In a kiosk's round well, a hand opening gives technicians access to plugs. A removable cover closes it from outside. Drinks spilt in the well must not get past the cover into the electronics behind.

What the seal has to suit:

- The well's wall has an outside radius of 160 mm.
- The opening is 160 mm wide, measured straight across, and 80 mm high, with 15 mm corners.
- With the cover's rim against the wall, a recess 2 mm deep and 10 mm wide, measured straight across, surrounds the opening.
- Two thumb screws close the cover, so the seal may push back with 30 N at most.
- It stays in place when the cover is taken off, which happens at each service.
- Ten a year are needed.

A thumb screw can't squeeze solid rubber evenly round a curve, so the seal is soft EPDM foam. It is laser-cut from flat sheet, since the wall curves one way only and the foam follows it.

The sheet is 3 mm thick and the recess 2 mm deep, so the foam is always squeezed by a third, however hard the screws are turned. The cover's rim takes the rest.

The band is 8 mm wide above and below the opening and about 9 mm at its ends, measured round the wall. That leaves it room to spread in the recess, which is 10 mm wide above and below and about 12 mm at the ends, measured the same way. Its area is about 4,200 mm². At 4 kPa it pushes back with 17 N.

The inner edge follows the opening, so no step is left to catch a hand. One sticky face holds it to the wall when the cover comes away.

CAD program (CadQuery, mm):

```python
"""Hatch gasket, drawn unsqueezed and bent round the well's wall.

The origin lies on the floor under the middle of the kiosk; the well's axis stands at y = 143.
"""

import cadquery as cq

WELL_Y = 143
WELL_R = 160
HAND_HOLE_W, HAND_HOLE_Z = 160, (1064, 1144)  # the opening's width, and the heights of its lower and upper edges over the floor
HAND_HOLE_R = 15
HATCH_SEAL_W = 8
FOAM_T = 3

HATCH_Z = sum(HAND_HOLE_Z) / 2


def hand_hole(wider=0, higher=0):
    """The room that the hand hole takes in the back of the well, grown at each edge."""
    return (
        cq.Workplane("XZ", origin=(0, WELL_Y, HATCH_Z))
        .rect(HAND_HOLE_W + 2 * wider, HAND_HOLE_Z[1] - HAND_HOLE_Z[0] + 2 * higher)
        .extrude(-2 * WELL_R)
        .edges("|Y")
        .fillet(HAND_HOLE_R + higher)
    )


well = cq.Workplane("XY", origin=(0, WELL_Y, HATCH_Z)).circle(WELL_R).extrude(WELL_R, both=True)
rim = hand_hole(HATCH_SEAL_W, HATCH_SEAL_W).cut(hand_hole())
face = well.intersect(rim).faces(">Y").val()

# A bent sheet that grows outward from the wall; its edges are square to it.
gasket = face.thicken(FOAM_T)

result = cq.Workplane(obj=gasket)
```
